Floors in shops and clinics shed threads and hair, which wind into caster wheels. This disc keeps them away from the bearing. Distances are from the inner face of the fork's leg.
- It sits on a fixed 10 mm sleeve between leg and wheel, and may turn or stand still.
- The wheel's hub, 8 mm in radius, ends 4.5 mm away. The hub must keep a little end play.
- The wheel's rim comes within 1.5 mm of the leg. Inside it is a round recess, 26.7 mm in radius, whose floor near the edge is 4.5 mm away.
- It carries no load beyond light end thrust from the wheel.
- 0 to 40 °C, damp; 400,000 a year.

To stop a thread, the disc has to reach inside the rim, so that there is no straight way in. It is 25.8 mm in radius and coned 1.3 mm toward the wheel. Its edge lies 0.6 mm behind the rim's face, with a 0.9 mm gap all round and the same to the recess floor.

A boss of 7 mm radius carries it on the sleeve, with a 10.2 mm bore. The boss is 4.3 mm long and so leaves the hub 0.2 mm. It also stands 0.8 mm proud on the leg's side, so only this small face touches the leg.

With hardly any load, 1.5 mm of polypropylene is enough. It is injection moulded and gated at the edge, where the mark is hidden in the rim. The outer face has one small, shallow ring mark.

CAD program (CadQuery, mm):

```python
"""Thread guard."""

from math import degrees
import cadquery as cq

GUARD_R, GUARD_FLAT_R, GUARD_CONE = 25.8, 15, 1.3
DIMPLE_R, DIMPLE = 20, [(1.9, 0.2), (2.7, -0.2), (3.1, -0.2), (3.9, 0.2)]  # a shallow ring
GUARD_T, BOSS_R, BOSS_H, GUARD_L, GUARD_BORE = 1.5, 7, 0.8, 4.3, 10.2
GUARD_SECTION = [(GUARD_BORE / 2, 0), (BOSS_R, 0), (BOSS_R, -BOSS_H), (GUARD_FLAT_R, -BOSS_H, 10), (GUARD_R, -BOSS_H - GUARD_CONE, 0.6),
                 (GUARD_R, -BOSS_H - GUARD_CONE - GUARD_T), (GUARD_FLAT_R, -BOSS_H - GUARD_T, 10),
                 (BOSS_R, -BOSS_H - GUARD_T, 0.5), (BOSS_R - 0.1, -GUARD_L), (GUARD_BORE / 2 + 0.05, -GUARD_L)]


def rounded(corners):
    """The face inside a closed list of corners."""
    points = [c[:2] for c in corners]
    face = cq.Sketch().polygon(points + points[:1])
    for corner in corners:
        if len(corner) == 3:
            x, y, radius = corner
            face = face.reset().vertices(cq.selectors.NearestToPointSelector((x, y, 0))).fillet(radius)
    return face.reset()


def turned(section):
    """A section (r, z), revolved about z."""
    return cq.Workplane("XZ").placeSketch(section).revolve(360, (0, 0, 0), (0, 1, 0))


slope = GUARD_CONE / (GUARD_R - GUARD_FLAT_R)
dimple = (
    turned(rounded(DIMPLE))
    .rotate((0, 0, 0), (0, 1, 0), degrees(slope))
    .translate((DIMPLE_R, 0, -BOSS_H - slope * (DIMPLE_R - GUARD_FLAT_R)))
)
guard = turned(rounded(GUARD_SECTION)).cut(dimple)

result = guard
```
